- Closes the lower end of an ocean float's pressure hull and carries its pump. Six a year.
- Sea at 200 bar outside (349 kN upward), 250 bar in proof; a partial vacuum inside.
- Datum: the seating plane on the hull's end band, z up, angles about the axis.
- Hull: band bore 150 mm; tube bore 149 mm from z = 12. Three M5 retaining screws point inward at z = 6, at 90, 210 and 330°.
- Pump foot: 21.9 mm stem on the axis, inside flange face at z = −58, outside nut face at z = −80; 4 mm dowel at r = 18, 300°; M4 bonding screw at r = 30.5, 210°.
- Air fitting: 10 mm shank at r = 36, 120°, O-ring outside.
- Plastic skirt below: bore 137 mm, top edge at z = −50; M4 screws at z = −63, at 65, 185 and 305°; air slots at 43, 163 and 283°.
- Zinc anode, 16 mm, at 90°, z = −59.

The cap must seal at 200 bar and locate a pump, so its bores and seal faces have to be true to one another. At six a year I turn it from 6061-T6 billet and mill the off-centre features.

A 148.9 mm spigot reaches 23 mm into the tube with two O-ring grooves. The first is wide enough for a backup ring. There the spigot is bored to only 130 mm. Under that first groove a free ring carries 2 × 20 × 71.75²/(71.75² − 65²) = 223 MPa at 200 bar, against a yield of 240. In proof it would read 279, so it needs the thicker metal beside it. Past this groove the bore flares to 140 mm to save weight.

The floor is 22 mm thick, and the bowl above it is rounded into the wall. A 6 x 2 mm groove receives the retaining screws. The wall there is thinner and leans on the solid metal beside it, so the proof test must settle it. Flutes behind the skirt's slots let trapped air out.

The model, in CadQuery:

```python
"""Bottom cap."""

import math
import cadquery as cq

COARSE = {3: 0.5, 4: 0.7, 5: 0.8, 6: 1}  # ISO 261 pitches
FIT = 0.1  # on the diameter of a spigot
GLAND_SEAT_D = 15
GLAND_BORE = 10.05  # reamed round a plain shank, so that the sea finds no gap for the O-ring
SEAT_DEPTH = 1.5  # squeezes a 2 mm cord by a quarter
GROOVE = {1.5: (1.15, 2.1), 2: (1.55, 2.8), 2.5: (1.95, 3.4), 3.5: (2.75, 4.5)}  # metric cord of a static seal: depth from the bore, width
BACKUP_T = 1.4  # PTFE backup ring
SEAL_BORE = 149
LOWER_FLANGE = 12
SPIGOT_L, SPIGOT_RINGS, HULL_CORD = 23, (4, 13), 3.5  # lengths from the tube's end; the first O-ring has a backup ring
SPIGOT_BORE, SPIGOT_MOUTH, SPIGOT_FLARE = 130, 140, 13  # thick as far as the sea loads it
LOCK_W = 6
LOCK_DEPTH = 2
SPHERE_R = 82
CAP_Z = 153
CAP_DEPTH, CAP_FLAT_D, CAP_FLOOR, CAP_SEAT_END = 80, 92, 22, 68
BOWL_DEPTH, BOWL_FLOOR_D, BOWL_ROUND = 14, 108, 22
BELLY_D, BELLY_START, BELLY_ROUND = 152, 10, 24  # the bowl widens below this height
COWL_H = 103
NECK_D = 145
COWL_WALL = 4
NOTCH_W = 10
NOTCH_ANGLES = (43, 163, 283)
COWL_SCREW_Z, COWL_SCREW_ANGLES = 90, (65, 185, 305)
COWL_BORE = NECK_D - 2 * COWL_WALL
CAP_SEAT_D = COWL_BORE - 0.4
VENT_R = CAP_SEAT_D / 2 + 2  # flutes behind the notches let the air out
FLUTE_DEPTH, FLUTE_TOP = 1, 119  # they run on up the cap's neck
FLUTE_R = (NECK_D + NOTCH_W) / 2 - FLUTE_DEPTH
ANODE_D = 16
ANODE_THREAD_L = 7
ANODE_R = 67.5
ANODE_Z = 94
ANODE_ANGLE = 90
BOND_R = 30.5
BOND_THREAD_L = 8
AIR_R = 36
AIR_ANGLE = 120
NIPPLE_SEAT_D = 23
NIPPLE_SEAT_H = 2
FOOT_STEM_D = 22
FOOT_DOWEL_R = 18
DOWEL_HOLE = 3.97
DOWEL_DEPTH = 7


def polar(r, angle):
    return r * math.cos(math.radians(angle)), r * math.sin(math.radians(angle))


def radial(r, z, angle):
    """A workplane beside the axis whose own z points outward."""
    return cq.Workplane(cq.Plane(origin=(*polar(r, angle), z), xDir=(0, 0, -1), normal=(*polar(1, angle), 0)))


def leg(hypotenuse, other):
    return math.sqrt(hypotenuse**2 - other**2)


def revolved(*corners):
    """A half section through (r, z) corners, revolved. A third size rounds that corner."""
    points = [c[:2] for c in corners]
    section = cq.Sketch().polygon([*points, points[0]])
    for r, z, size in (c for c in corners if len(c) == 3):
        section = section.vertices(cq.selectors.NearestToPointSelector((r, z, 0))).fillet(size).reset()
    return cq.Workplane("XZ").placeSketch(section).revolve(360, (0, 0, 0), (0, 1, 0))


def tapped_hole(part, place, d, depth, pitch=None):
    """A blind thread, with its core drilled three pitches deeper."""
    pitch = pitch or COARSE[d]
    part = part.copyWorkplane(place).hole(d, depth)
    return part.copyWorkplane(place).hole(d - pitch, depth + 3 * pitch)


def spigot(flange):
    """The end of a cap that enters the tube: the locking groove, then two O-ring grooves."""
    r, (depth, width) = (SEAL_BORE - FIT) / 2, GROOVE[HULL_CORD]
    corners, tip = [(0, 0), (r, 0)], flange + SPIGOT_L
    grooves = [((flange - LOCK_W) / 2, LOCK_W, r - LOCK_DEPTH)]
    for z, extra in zip(SPIGOT_RINGS, (BACKUP_T, 0)):
        grooves.append((flange + z, width + extra, SEAL_BORE / 2 - depth))
    for z, w, root in grooves:
        corners += [(r, z), (root, z), (root, z + w), (r, z + w)]
    corners += [(r, tip - 3), (r - 0.8, tip), (0, tip)]
    return revolved(*corners)


def spigot_bore(flange):
    """Corners of a spigot's inside, from the start of the belly out through its flared mouth."""
    tip = flange + SPIGOT_L
    return [(SPIGOT_BORE / 2, BELLY_START), (SPIGOT_BORE / 2, tip - SPIGOT_FLARE), (SPIGOT_MOUTH / 2, tip), (0, tip)]


AIR_AT, FOOT_DOWEL, BOND_AT = polar(AIR_R, AIR_ANGLE), polar(FOOT_DOWEL_R, AIR_ANGLE + 180), polar(BOND_R, AIR_ANGLE + 90)

neck, seat, stem = NECK_D / 2, CAP_SEAT_D / 2, FOOT_STEM_D / 2
step, floor, waist = COWL_H - CAP_Z, CAP_FLOOR - CAP_DEPTH, (neck, -leg(SPHERE_R, neck))

cap = (
    cq.Workplane("XZ")
    .lineTo(SPHERE_R, 0)
    .threePointArc(polar(SPHERE_R, -math.degrees(math.acos(neck / SPHERE_R)) / 2), waist)
    .lineTo(neck, step)
    .lineTo(seat, step)
    .lineTo(seat, -CAP_SEAT_END)
    .lineTo(CAP_FLAT_D / 2, -CAP_DEPTH)
    .lineTo(0, -CAP_DEPTH)
    .close()
    .revolve(360, (0, 0, 0), (0, 1, 0))
)
cap = cap.union(spigot(LOWER_FLANGE))
cap = cap.cut(
    revolved(
        (0, -CAP_DEPTH),
        (stem, -CAP_DEPTH),
        (stem, floor - 2),
        (stem + 0.6, floor),
        (BOWL_FLOOR_D / 2, floor, BOWL_ROUND),
        (BELLY_D / 2, -BOWL_DEPTH, BELLY_ROUND),
        *spigot_bore(LOWER_FLANGE),
    )
)

vents = (
    cq.Workplane("XY", origin=(0, 0, step))
    .pushPoints([polar(VENT_R, a) for a in NOTCH_ANGLES])
    .circle(NOTCH_W / 2)
    .extrude(-CAP_DEPTH)
)
cap = cap.cut(vents)

flutes = cq.Workplane("XY", origin=(0, 0, FLUTE_TOP - CAP_Z - NOTCH_W / 2)).pushPoints([polar(FLUTE_R, a) for a in NOTCH_ANGLES])
cap = cap.cut(flutes.circle(NOTCH_W / 2).extrude(-CAP_DEPTH)).cut(flutes.sphere(NOTCH_W / 2, combine=False))

for angle in COWL_SCREW_ANGLES:
    cap = tapped_hole(cap, radial(seat, COWL_SCREW_Z - CAP_Z, angle), 4, 10)

anode = radial(ANODE_R, ANODE_Z - CAP_Z, ANODE_ANGLE)
cap = cap.cut(anode.circle(ANODE_D / 2).extrude(2))
cap = tapped_hole(cap, anode, 4, ANODE_THREAD_L)

cap = cap.cut(cq.Workplane("XY", origin=(*AIR_AT, floor)).circle(NIPPLE_SEAT_D / 2).extrude(NIPPLE_SEAT_H))
gland = cq.Workplane(cq.Plane(origin=(*AIR_AT, -CAP_DEPTH), xDir=(1, 0, 0), normal=(0, 0, -1)))
cap = cap.copyWorkplane(gland).cboreHole(GLAND_BORE, GLAND_SEAT_D, SEAT_DEPTH, CAP_FLOOR + 1)

cap = cap.copyWorkplane(cq.Workplane("XY", origin=(*FOOT_DOWEL, floor))).hole(DOWEL_HOLE, DOWEL_DEPTH)
cap = tapped_hole(cap, cq.Workplane("XY", origin=(*BOND_AT, floor)), 4, BOND_THREAD_L)

result = cap
```
